Design the support that lifts a generator's radiator off its cross bearer, one on each side. Heights are from the bearer's top, widths from the set's centreline.

- Below: a steel box tube across the set, with a flat top 60 mm wide, on which the post stands for good
- Above: the radiator's bracket, a flat 3 mm ledge whose underside is at 84 mm, held by two M8 bolts 34 mm apart along the set, 235 mm out
- The nuts below have 18 mm flanges
- A 30 mm coolant hose runs along the set, its axis 185 mm out and 40 mm up
- Radiator with brackets, guards and coolant: 15 kg, centre of mass 332 mm up, carried by two posts only
- Jolts of three times its weight, also sideways
- Outdoors; 800 posts a year

The sideways jolt decides the thickness. It is 15 x 9.81 x 3 = 441 N, so each post takes 221 N at 84 mm: 18.5 N m at its foot. The radiator's tilt and weight add about 307 N at the bolts, 20.5 mm off the leg: 6.3 N m more. On a leg 58 mm wide and 5 mm thick (242 mm³) that is about 103 MPa. In 3 mm plate it would be 285 MPa, and S235 yields at 235.

So the post is a 5 mm S235 angle, laser cut and folded once, then welded and coated with the frame. Its 58 mm width stays on the bearer's flat. The leg's inner face is 212 mm out, 12 mm clear of the hose, and the 40 mm ledge turns outward, where a spanner reaches the nuts. The two 9 mm holes lie 18 mm from the leg, so the nut flanges stay off the bend.

CAD program (CadQuery, mm):

```python
"""Radiator post, drawn upside down.

z = 0 is the ledge's face under the bracket, 84 mm above the bearer, and z runs down to the post's foot.
y = 0 is the leg's inner face, 212 mm from the set's centreline, and -y points outward.
BEARER_Z and STAY_Z are heights above the ground.
"""

import cadquery as cq

THICK = 5
BEARER_Z = 138
M8_CLEAR = 9
RADIATOR_W = 424
STAY_Z = (222, 480)
STAY_LEDGE = 40
STAY_BOLT_Y = 235
LEDGE_BOLTS = 34
POST_W = 58

width = POST_W
height = STAY_Z[0] - BEARER_Z
t = THICK

angle = (
    cq.Workplane("YZ")
    .moveTo(-STAY_LEDGE, 0)
    .lineTo(-2 * t, 0)
    .tangentArcPoint((0, 2 * t), relative=False)
    .lineTo(0, height)
    .lineTo(-t, height)
    .lineTo(-t, 2 * t)
    .tangentArcPoint((-2 * t, t), relative=False)
    .lineTo(-STAY_LEDGE, t)
    .close()
    .extrude(width / 2, both=True)
    .copyWorkplane(cq.Workplane("XY", origin=(0, RADIATOR_W / 2 - STAY_BOLT_Y, t)))
    .rarray(LEDGE_BOLTS, 1, 2, 1)
    .hole(M8_CLEAR)
)

result = angle
```
